The axle of a small friction drive carries a tyre of 25 mm diameter and, beside it, a 24-tooth gear of module 0.5. Along the axle from the middle of the tyre, the tyre's hub reaches from -5.9 to 6.2 mm and the gear from 6.2 to 10.7 mm. Two ball bearings of 4 x 8 x 3 mm have their inner faces at -6.3 and 11.3 mm. The tyre is pressed down with 101 N and pulls with 51 N; the gear's teeth push with 107 N in the same direction as that pull. The axle passes 0.64 N m from gear to hub, both ways, at about 70 rpm indoors. 200,000 axles are needed each year.

The bearings fix the journals at 4 mm. Between them I make the shaft 5 mm, which gives each inner ring a 0.5 mm shoulder to be pressed against.

The front bearing carries about 80 N. Its lever to the middle of the tyre is 7.8 mm, so the shaft bends with some 620 N mm, or about 60 MPa. Stainless 303 takes that, machines freely and needs no coating.

One milled flat, 4.6 mm across, drives both hub and gear. It stops at 10.7 mm and leaves a full round collar of 0.6 mm, against which the gear comes to rest. Hub and gear therefore go on from the front.

The shaft is turned, the flat is milled and the diameters are ground. Both ends have 0.3 mm chamfers to start the bearings.

CAD program (CadQuery, mm):

```python
"""Wheel shaft."""

import cadquery as cq

OUTPUT_Y = (6.2, 10.7)
SHAFT_D, SHAFT_FLAT, SHAFT_Y, SHAFT_CHAMFER = 5, 4.6, (-6.3, 11.3), 0.3
WHEEL_BEARING = (4, 8, 3)  # MR84ZZ

r, big, c, (y0, y1) = WHEEL_BEARING[0] / 2, SHAFT_D / 2, SHAFT_CHAMFER, SHAFT_Y
e0, e1 = y0 - WHEEL_BEARING[2], y1 + WHEEL_BEARING[2]

shaft = (
    cq.Workplane("XZ")
    .polyline([(0, e0), (r - c, e0), (r, e0 + c), (r, y0), (big, y0), (big, y1), (r, y1), (r, e1 - c), (r - c, e1), (0, e1)])
    .close()
    .revolve(360, (0, 0), (0, 1))
)
flat = cq.Workplane("XY", origin=(SHAFT_FLAT - big, -9, e0)).box(9, 18, OUTPUT_Y[1] - e0, centered=False)

result = shaft.cut(flat)
```
